- The left foot of a 0.7 kg walking robot, which at times stands on this foot alone (7 N).
- Datum: ankle roll axis, along y; x outward, y back, z up, in mm. The floor is at z −23.7.
- Ankle block between the foot's supports: y −17.2 to 18.8, x −10.5 to 22.2, down to z −6.1 with its servo. Its horn lies at y −17.6 to −19.1, arm down, 1.5 thick; an M2 screw with a 3 mm shoulder stands behind, in line.
- The leg leans up to 60° inward over a flat sole, and 25° outward. The shin's inner plate then comes along: its lower edge is at x −17.8, z 6 when upright.
- The other foot is the mirror image about x −23.
- Keep inside x 52.
- Dry laminate bench; servo stall 0.21 N m.
- 50 a year.

Balance wants a broad sole, but the other foot limits the inner side. I stop at x −17.5, which leaves 11 mm between the feet, and go out to 38.7 on the free side. The sole is 65 mm long.

Two lugs hold the ankle block with 0.4 mm at each face, 7 mm thick at the horn and 5.4 mm at the pivot. They stand across the print's layers, so I make them stout. Just under the foot's top the coring leaves less of them: 2.7 mm at the horn, 1.2 mm behind its arm, and 1.1 mm at the pivot, 39 mm wide. That 1.1 mm wall runs down to the tray's floor, 22.5 mm below the axis. The whole 7 N, pushing fore or aft at the axis, would bend it alone with 158 N mm at its root, or 20 MPa, about all that PLA holds across its layers. But the foot slips on the bench at about 0.6 of the weight, 4.2 N, which makes 95 N mm, or 12 MPa, and the ribs help.

Between them the foot is a tray with a 1.2 mm floor. At 60° of lean the shin's inner plate dips to about 12 mm below the axis, lower than the foot's top at 8.1. The tray's inner side is therefore only a sill, 5.5 mm above the bench.

In PLA it prints sole down. Round the tray it is cored from below, with 1.2 mm walls, 0.9 mm at the thinnest under the rounded top edge, and thin ribs, because a lifted foot should be light.

CAD program (CadQuery, mm):

```python
"""Left foot."""

import math
import cadquery as cq

HUB_D = 7
HORN_UNDER = 31.8
HORN_TOP = 33.3
HORN_REACH = 13
HORN_TIP_D = 4
GAP = 0.4
LEAD_IN = 0.5
CLEAR_D = 2.4
HEAD_BORE_D = 4.6
HORN_FIT = 0.15
RIB_D, CRUSH, HORN_RIB_X = 2, 0.05, 11  # crush ribs, and how far each stands into what it grips
SKIN = 1.2  # walls that carry little
PIVOT_WALL, CARRIER_TOP = 4.6, 31.4
HORN_SKIN, HORN_CHEEK, PIVOT_CHEEK, PIVOT_WEB = 1, 4, 3.3, 1.9
PIVOT_HOLE_D, PIVOT_BORE_D = 3.2, 5
FORK_RAMP, FORK_NOSE_WIDE = 1.5, 28  # the lead-in inside a fork's noses
BASE_Y = 14.2  # a servo's base from its link's middle: shaft forward
CARRIER_Y = (BASE_Y - CARRIER_TOP, BASE_Y + PIVOT_WALL)
FRONT_CHEEK = (BASE_Y - HORN_UNDER - HORN_CHEEK, BASE_Y - HORN_UNDER)
REAR_CHEEK = (CARRIER_Y[1] + GAP, CARRIER_Y[1] + GAP + PIVOT_CHEEK)
SOLE = 23.7
FOOT_X, FOOT_LONG, FOOT_CORNER, FOOT_HIGH, FOOT_TAPER, FOOT_ROUND = (-17.5, 38.7), 65, 10, 15.6, 6, 7
TRAY_X, TRAY_FLOOR, TRAY_SILL, TRAY_STEP = (-15, 30.5), SKIN, 5.5, (25, 22.5, 3)
FOOT_WALL, FOOT_RIB, FOOT_RIB_X, FOOT_ROOF = SKIN, 0.9, (-3, 10), 3.4
FOOT_LUG_R, FOOT_LUG_Y, FOOT_LUG_X = 8.2, 24.6, (-13.3, 26)
DOWN, FORE = (0, 0, -1), (0, -1, 0)
FORKS = {
    "ankle roll": cq.Plane(origin=(0, BASE_Y, 0), xDir=DOWN, normal=FORE),
}


def block(xs, ys, zs):
    """A box between two values on each axis."""
    size = [abs(b - a) for a, b in (xs, ys, zs)]
    return cq.Workplane("XY").box(*size, centered=False).translate((min(xs), min(ys), min(zs)))


def rod(d, z0, z1):
    return cq.Workplane("XY", origin=(0, 0, min(z0, z1))).circle(d / 2).extrude(abs(z1 - z0))


def belt(workplane, corners):
    """The outline of a belt laid counterclockwise round (x, y, radius) corners; radius 0 is a sharp corner."""
    runs = []
    for (x0, y0, r0), (x1, y1, r1) in zip(corners, corners[1:] + corners[:1]):
        turn = math.atan2(y1 - y0, x1 - x0) - math.acos((r0 - r1) / math.hypot(x1 - x0, y1 - y0))
        runs.append(((x0 + r0 * math.cos(turn), y0 + r0 * math.sin(turn)), (x1 + r1 * math.cos(turn), y1 + r1 * math.sin(turn))))
    outline = workplane.moveTo(*runs[0][0])
    for (_, b), (c, _) in zip(runs, runs[1:] + runs[:1]):
        outline = outline.lineTo(*b)
        if math.dist(b, c) > 1e-6:
            outline = outline.tangentArcPoint(c, relative=False)
    return outline.close()


def horn_ribs():
    """Where the crush ribs stand: on both flanks of a horn's hub and of its tip."""
    slope = math.asin((HUB_D - HORN_TIP_D) / 2 / HORN_REACH)
    off = RIB_D / 2 - CRUSH
    flank = (HUB_D / 2 + off - HORN_RIB_X * math.sin(slope)) / math.cos(slope)
    return [(x, side * y) for side in (1, -1) for x, y in ((0, HUB_D / 2 + off), (HORN_RIB_X, flank))]


def horn_pocket(joint, nose):
    """The keyed pocket of a horn, with four crush ribs that leave it no play, and its screw's counterbore.
    A fork, whose cheeks end at nose from the axis, slides over the horn through a flared channel, and has a pivot hole in its other cheek."""
    half, seat, inside = HUB_D / 2 + HORN_FIT, HORN_TOP + HORN_SKIN, -PIVOT_WALL - GAP
    deep = HORN_TOP - HORN_UNDER
    under = cq.Workplane("XY", origin=(0, 0, HORN_UNDER))
    channel = [(0, half), (-half, half), (-10, half + 1.5), (-10, -half - 1.5), (-half, -half), (0, -half)]
    pocket = (
        belt(under, [(0, 0, half), (HORN_REACH, 0, HORN_TIP_D / 2 + HORN_FIT)])
        .extrude(deep)
        .union(under.polyline(channel).close().extrude(deep))
        .cut(under.pushPoints(horn_ribs()).circle(RIB_D / 2).extrude(deep))
        .union(rod(CLEAR_D, HORN_TOP, seat))
        .union(rod(HEAD_BORE_D, seat, seat + 6))
        .union(rod(PIVOT_HOLE_D, inside, inside - PIVOT_WEB))
        .union(rod(PIVOT_BORE_D, inside - PIVOT_WEB, inside - 8))
    )
    # Lead-in ramps on both cheeks, and on the channel's floor
    for face, way, wide in ((HORN_UNDER, 1, FORK_NOSE_WIDE), (inside, -1, FORK_NOSE_WIDE), (HORN_TOP, 1, HUB_D)):
        ramp = [(FORK_RAMP - nose, face), (-FORK_RAMP - nose, face), (-FORK_RAMP - nose, face + way * 2 * LEAD_IN)]
        pocket = pocket.union(cq.Workplane("XZ").polyline(ramp).close().extrude(wide / 2, both=True))
    return cq.Workplane(obj=pocket.val().moved(cq.Location(FORKS[joint])))


def foot_body(inset):
    """The foot's tapered block, drawn in by inset at its sides and top."""
    outline = (
        cq.Sketch()
        .rect(FOOT_X[1] - FOOT_X[0] - 2 * inset, FOOT_LONG - 2 * inset)
        .vertices()
        .fillet(FOOT_CORNER - inset)
    )
    return (
        cq.Workplane("XY", origin=(sum(FOOT_X) / 2, 0, -SOLE))
        .placeSketch(outline)
        .extrude(FOOT_HIGH - inset, taper=FOOT_TAPER)
    )


def make_left_foot():
    top = FOOT_HIGH - SOLE
    lug = belt(
        cq.Workplane("XZ"),
        [(0, 0, FOOT_LUG_R), (FOOT_LUG_X[0], top, 0), (FOOT_LUG_X[0], top - FOOT_ROUND, 0), (FOOT_LUG_X[1], top - FOOT_ROUND, 0), (FOOT_LUG_X[1], top, 0)],
    ).extrude(FOOT_LUG_Y, both=True)

    # in the sole, round the tray
    pockets = foot_body(FOOT_WALL).faces(">Z").edges().chamfer(FOOT_ROOF)
    high = (-SOLE, top)
    tray_end = TRAY_X[1] + FOOT_WALL
    tray_half = HORN_TOP - BASE_Y + FOOT_WALL
    step_half = TRAY_STEP[1] + FOOT_WALL
    pockets = (
        pockets.cut(block((tray_end - FOOT_LONG, tray_end), (-tray_half, tray_half), high))
        .cut(block((TRAY_STEP[0] - FOOT_WALL, tray_end), (-step_half, step_half), high))
        .cut(block((tray_end - FOOT_LONG / 2, tray_end + FOOT_LONG / 2), (-FOOT_RIB / 2, FOOT_RIB / 2), high))
    )
    for x in (*FOOT_RIB_X, TRAY_STEP[0] - FOOT_WALL + FOOT_RIB / 2):
        pockets = pockets.cut(block((x - FOOT_RIB / 2, x + FOOT_RIB / 2), (-FOOT_LONG / 2, FOOT_LONG / 2), high))

    foot = foot_body(0).faces(">Z").edges().fillet(FOOT_ROUND).union(lug).cut(pockets)
    # The tray, with a low sill toward the other foot
    between = (FRONT_CHEEK[1], REAR_CHEEK[0])
    return (
        foot.cut(block(TRAY_X, between, (TRAY_FLOOR - SOLE, FOOT_LUG_R)))
        .cut(block((FOOT_X[0], 0), between, (TRAY_SILL - SOLE, FOOT_LUG_R)))
        .cut(block((TRAY_STEP[0], TRAY_X[1]), (-TRAY_STEP[1], TRAY_STEP[1]), (top - TRAY_STEP[2], 0)))
        .cut(horn_pocket("ankle roll", FOOT_LUG_R))
    )


result = make_left_foot()
```
